A sliding head is held to two upright aluminium ways by steel clamp bars. Between each bar and its way we need a wearing piece that takes up the play. Two per machine, 3,000 a year.

The gap between bar and way is 4.5 mm. Three M6 set screws come through the bar, 52 mm apart, on a line 12 mm from the way's inner edge. They push the piece toward the way until 0.04 mm of play is left. The room is 24 mm wide, centred on the screws, and 140 mm long.

The piece travels with the head, 75 mm up and down, by hand and seldom. It must not creep out of the gap, and nothing else holds it. Sanding can press one end against the way with about 400 N. Fine wood dust gets everywhere, and oil may be forgotten.

The piece should slide on the way with little oil, so it is brass, C360, which also machines cleanly. Stock bar of 4 x 20 mm, sawn to 134 mm, needs only its screw seats milled.

At 4 mm thick it leaves 0.46 mm behind it once the play is set to 0.04 mm. The screws bridge that gap and can follow the wear. The length uses nearly all the room, because a longer guide lets the head tilt less for the same play. Even if 400 N falls on only the last 20 mm, the pressure is 400 / (20 x 20) = 1 MPa.

Three flat-bottomed seats, 6.2 mm wide and 1 mm deep, take the screws' tips. They carry the piece along with the head. With only 0.04 mm of play, it can't slip off the tips while the way is in place.

Tumbling takes off the saw's burrs.

The part in OpenSCAD (millimetres):

```openscad
// Gib liner.

$fn = 96;

WING_H = 70;
GIB_SCREWS = [-52, 0, 52];
LINER_W = 20;
LINER_T = 4;
LINER_SEAT = 1;

GIB_L = 2 * WING_H - 6;

eps = 0.01;

difference() {
    cube([LINER_T, LINER_W, GIB_L], center = true);

    for (z = GIB_SCREWS)
        translate([-LINER_T / 2 - eps, 0, z])
            rotate([0, 90, 0])
                cylinder(d = 6.2, h = LINER_SEAT + eps);
}
```
